- Job: tie the two side walls of a battery can together against swelling cells, and part the rear cells from the front ones.
- Datum: x = 0 at mid-width, y = 0 at the divider's mid-plane (front is -y), z = 0 on the can floor.
- Side walls: 1 mm stainless 304, inner faces at x = ±96.5.
- A lengthwise divider, 1 mm thick and 145 mm high, crosses at x = -13.5. It has a 1.2 mm slot, open at the top, from z = 72.5 up. This part comes down onto it from above, before the walls close round both.
- Insulating sleeves leave the side walls bare from the mid-plane to y = -13, up to z = 146.
- Live links lie from z = 189 up.
- Caustic electrolyte may be spilt.
- 2,000 a year.

The divider works in tension between two thin walls, so it is a flat web with a flange at each end. I make it of 1 mm stainless 304, like the walls: it welds to them readily and stands the electrolyte. It is laser-cut, and both flanges are bent forward on the press brake with a 1 mm inside radius.

The flanges reach 12 mm from the mid-plane. That gives room for a row of spot welds and stays 1 mm short of the sleeves. Their outer faces are 193 mm apart, flat against the walls.

Where the lengthwise divider crosses, a slot 1.2 mm wide runs from the bottom edge up to 72.5 mm, half the height. The two slots interlock, and both dividers stand on the floor.

The top edge is at 145 mm, level with the other divider and 44 mm below the links.

The part in CadQuery (millimetres):

```python
"""Cross divider."""

import cadquery as cq

CAN_W = 195
WALL = 1
IN_X = CAN_W / 2 - WALL
DIVIDER_H = 145
FLANGE = 12
SLOT_PLAY = 0.2
CELL_L = 80
LINER = 1
SHIM_T = 0.5
LINED = WALL / 2 + LINER  # from a divider's middle to the face of its liner
LEFT_X = -IN_X + LINER + CELL_L / 2
DIVIDER_X = LEFT_X + CELL_L / 2 + SHIM_T + LINED

# Space between the flanges, with the inside bend radius
inside = (
    cq.Workplane("XY", origin=(0, -FLANGE, 0))
    .box(2 * (IN_X - WALL), FLANGE - WALL / 2, DIVIDER_H, centered=(True, False, False))
    .edges("|Z and >Y")
    .fillet(WALL)
)

# Slot in the lower half for the crossing divider
slot = cq.Workplane("XY", origin=(DIVIDER_X, 0, 0)).box(
    WALL + SLOT_PLAY, WALL, DIVIDER_H / 2, centered=(True, True, False)
)

result = (
    cq.Workplane("XY", origin=(0, -FLANGE, 0))
    .box(2 * IN_X, FLANGE + WALL / 2, DIVIDER_H, centered=(True, False, False))
    .edges("|Z and >Y")
    .fillet(2 * WALL)
    .cut(inside)
    .cut(slot)
)
```
